Design the heated plate that presses on the caps of 96 sample tubes in a thermal cycler and keeps them warmer than the samples, so that nothing condenses there. Measured from its centre, the caps stand on a 9 mm grid of 12 x 8 with outer centres 99 x 63 mm apart; four posts with M3 ends 3.7 mm long and 5 mm shoulders hold it from above at ±27 and ±18 mm, each inside a spring, and a 110 x 64 mm foil heater of 80 W, cut out round the posts, is bonded on top. The springs press with 250 N in all, the plate runs at up to 110 °C inside a 130 x 92 mm window, it is wiped with ethanol, and 1,500 are built a year.

Every cap should get the same warmth and nearly the same force, so the platen is a flat aluminium plate, 118 x 84 x 4 mm. It reaches about 10 mm past the outer cap centres and leaves at least 4 mm to the window.

The heater is missing round the posts and hardly reaches past the outer rows' centres. Aluminium carries heat to those places. The plate weighs about 107 g and stores 96 J/K, so 80 W lifts it from 25 to 110 °C in about 100 s, without losses.

The posts stand at the middle of each quarter of the grid. The three columns outside them carry 62 N at a mean 13.5 mm, which bends the plate to only about 4 MPa. The tapped holes go right through, but they lie between four caps, and the 3.7 mm threads end short of the pressing face.

The outline is laser cut from plate, and the lower face is milled flat. Bare aluminium withstands wiping with ethanol.

The part in build123d (millimetres):

```python
"""Platen."""

from build123d import *

PITCH = 9
PLATEN = (118, 84)
PLATEN_T = 4
POSTS = [(i * PITCH, j * PITCH) for i in (-3, 3) for j in (-2, 2)]  # between the caps, in the middle of each quarter of the wells
COUNTERSINK = 4.2


def tapped(places, depth):
    """Countersunk M3 holes; each place faces out of the metal."""
    with Locations(*places):
        CounterSinkHole(1.5, COUNTERSINK / 2, depth, 90)


with BuildPart() as p:
    with BuildSketch():
        RectangleRounded(*PLATEN, 3)
    extrude(amount=PLATEN_T)
    tapped([Pos(x, y, PLATEN_T) for x, y in POSTS], PLATEN_T)

result = p.part
```
